A valve actuator counts its output turns with two equal gear stages, 54:1 together, that turn the cams of its limit switches. This piece is the middle one: the output drives it, and it drives the cam wheel, which turns on the output's axis. Heights are from the boss it stands on.
- Pin: fixed, steel, 4 mm, reaching up to 8, in an aluminium deck 42.7 mm from the output's axis.
- Output's gear: 17 teeth, module 0.6, 20°, from −1 to 3.5.
- Cam wheel: 125 teeth of the same module, acetal, from 4.5 to 7.5.
- Switch plate: underside at 9.5, covering the pin.
- Load: 5 N at the teeth, under 1 rpm, both ways.
- It must run without oiling and must not bind between −28 and 60 °C.
- 2,000 a year for ten years.

Two equal stages of 125:17 give (125/17)² = 54, so this piece needs a wheel of 125 teeth and a pinion of 17. I mould both as one piece in acetal, which runs dry on a steel pin and costs less than two cut gears joined together. At 5 N the pinion's teeth bend at about 5/(3 × 0.6 × 0.3) = 9 MPa.

The wheel is 3 mm thick and lies within the width of the output's gear. The pinion stands 6 mm above it and overlaps the cam wheel by 1.5 mm at each end. The whole piece is 9 mm high, which leaves 0.5 mm under the switch plate, so the plate keeps it on its pin without a clip.

From 20 to 60 °C the gears outgrow the aluminium by about 42.6 × 0.000087 × 40 = 0.15 mm. The axes stand 0.1 mm wide, and I make each tooth 0.1 mm thin, so the flanks stay free.

The bore is 4.1 mm at the foot and widens upward by 0.6° a side, to release from the mould.

CAD program (CadQuery, mm):

```python
"""Counter wheel."""

from math import acos, cos, degrees, pi, radians, sin, tan
import cadquery as cq


def polar(r, angle):
    return r * cos(radians(angle)), r * sin(radians(angle))


DRAFT = 0.6
DOWEL_D = 4
FINE_MODULE = 0.6
FINE_PINION = 17
FINE_WHEEL = 125
FINE_W = 3
FINE_BACKLASH = 0.1
COUNTER_Z = 89
PLATE_Z = 98.5


def teeth(module, count, backlash):
    """Involute teeth of 20 degrees, one of them on +X."""
    pitch_r, pressure = module * count / 2, radians(20)
    flank = []
    for r in (pitch_r - 1.25 * module, pitch_r, pitch_r + module):
        roll = acos(min(pitch_r * cos(pressure) / r, 1))
        flank.append((r, degrees((pi * module / 2 - backlash) / (2 * pitch_r) + tan(pressure) - pressure - tan(roll) + roll)))
    (root, foot), (middle, half), (tip, top) = flank
    outline = cq.Workplane("XY").moveTo(*polar(root, -foot))
    for k in range(count):
        a = 360 * k / count
        outline = (
            outline
            .threePointArc(polar(middle, a - half), polar(tip, a - top))
            .threePointArc(polar(tip, a), polar(tip, a + top))
            .threePointArc(polar(middle, a + half), polar(root, a + foot))
            .threePointArc(polar(root, a + 180 / count), polar(root, a + 360 / count - foot))
        )
    return outline.close()


height = PLATE_Z - COUNTER_Z - 0.5
bore_r = DOWEL_D / 2 + 0.05
bore = cq.Workplane(obj=cq.Solid.makeCone(bore_r, bore_r + height * tan(radians(DRAFT)), height))

result = (
    teeth(FINE_MODULE, FINE_WHEEL, FINE_BACKLASH).extrude(FINE_W)
    .union(teeth(FINE_MODULE, FINE_PINION, FINE_BACKLASH).extrude(height))
    .cut(bore)
)
```
